On the stem of a motorcycle's clutch release, this piece limits the turn to 35° and gives the return spring its seat. The stem is 11.92 mm across with three flats 4.8 mm from its axis; a 12 × 1 circlip on it holds the piece against the spring, which is 21 mm outside, 17 mm inside and pushes with up to 130 N.

Three cast aluminium lugs, 120° apart, reach from 11.5 mm radius out to the pocket's wall. They are 4.05 mm wide at their tips and thicken by 1.5° a side. At rest each lug faces the middle of a flat, and the piece's outer face stands 0.5 mm outside the tips. Over the stroke it turns anticlockwise, seen from outside, and moves 2.4 mm deeper, in a 30 mm pocket. A hard pull brings 5.5 N·m onto the stops. Quantity: 40,000 a year, under a cover but open to damp.

All three lugs should share the stop load, so the plate has three equal notches, and a hole with three flats ties them to the stem. Each lug then takes about 5,500 / (3 × 12.75) = 144 N.

Each notch is as wide as the lug is at the deepest point of the stroke, 4.26 mm, plus 35° of turn. If it were cut to the 4.05 mm of the tip, the thicker root would shorten the stroke. The notches' floor is at 11 mm radius, just outside the spring, which thus has a full ring to sit on. At 28 mm diameter the plate clears the pocket by 1 mm all round.

The flats have 0.1 mm of play so the plate slides on; this lets the stem turn about 1.6° further at each end, 3.3° in all, before it stops.

It is 2 mm S355, zinc plated. A compound die cuts hole and notches in one stroke, which keeps the flats true to the stops.

The plate also fits on the stem upside down, and the lugs then block the lever from the start. Its outer face therefore has a punched dot, 1.5 mm across and 0.3 mm deep, between two notches at 12.5 mm radius, to show which side faces out. There it lies outside both spring and circlip, and stays in sight when the circlip is on.

The part in CadQuery (millimetres):

```python
"""Stop plate. It seats the spring, is keyed to the stem, and meets the lugs at both ends of the stroke.

Its outer face is z = 0, and z points into the pocket. PLATE_Z and LUG_FOOT count from the outer face of the
cover that holds the pocket; the lugs' sides are LUG_W apart at LUG_FOOT, 1 mm outside their tips.
"""

from math import cos, radians, sin, sqrt, tan
import cadquery as cq

DRAFT = 1.5
RECESS_H = 11
SHIFT_D = 12
LUG_W = 4
SWING, LIFT = 35, 2.4
STEM_D = SHIFT_D
STEM_END = 8.5
STEM_FLAT = 4.8
PLATE_D, PLATE_T, NOTCH_ROOT, KEY_PLAY = 28, 2, 11, 0.1
CLIP_EDGE = 1
CLIP_T = 1
DOT_D, DOT_DEPTH, DOT_R = 1.5, 0.3, 12.5  # the dot shows which side faces out
TAPER = tan(radians(DRAFT))
PLATE_Z = STEM_END + CLIP_EDGE + CLIP_T
LUG_FOOT = RECESS_H - 1


def three_flats(d, flat, height):
    """A round section with three flats, so far from its axis."""
    flats = (
        cq.Workplane("XY")
        .transformed(rotate=(0, 0, 180))
        .polygon(3, 4 * flat)
        .extrude(height)
    )
    return cq.Workplane("XY").circle(d / 2).extrude(height).intersect(flats)


def swung(x, y):
    a = radians(SWING)
    return (x * cos(a) - y * sin(a), x * sin(a) + y * cos(a))


def plate_blank():
    """A disc with three notches, each wider than a lug by the swing."""
    side = LUG_W / 2 + (PLATE_Z + PLATE_T + LIFT - LUG_FOOT) * TAPER
    root_x = sqrt(NOTCH_ROOT**2 - side**2)
    middle = radians(SWING / 2)
    notch = (
        cq.Workplane("XY")
        .moveTo(root_x, -side)
        .lineTo(PLATE_D, -side)
        .lineTo(*swung(PLATE_D, side))
        .lineTo(*swung(root_x, side))
        .threePointArc(
            (NOTCH_ROOT * cos(middle), NOTCH_ROOT * sin(middle)),
            (root_x, -side),
        )
        .close()
        .extrude(PLATE_T)
    )
    blank = cq.Workplane("XY").circle(PLATE_D / 2).extrude(PLATE_T)
    for angle in (0, 120, 240):
        blank = blank.cut(notch.rotate((0, 0, 0), (0, 0, 1), angle))
    return blank.edges("|Z").fillet(0.8)


def plate_hole():
    return three_flats(STEM_D + KEY_PLAY, STEM_FLAT + KEY_PLAY, PLATE_T)


def outer_dot():
    """The punched dot in the outer face, midway between two notches."""
    dot = cq.Workplane("XY").moveTo(DOT_R, 0).circle(DOT_D / 2).extrude(DOT_DEPTH)
    return dot.rotate((0, 0, 0), (0, 0, 1), 60 + SWING / 2)


result = plate_blank().cut(plate_hole()).cut(outer_dot())
```
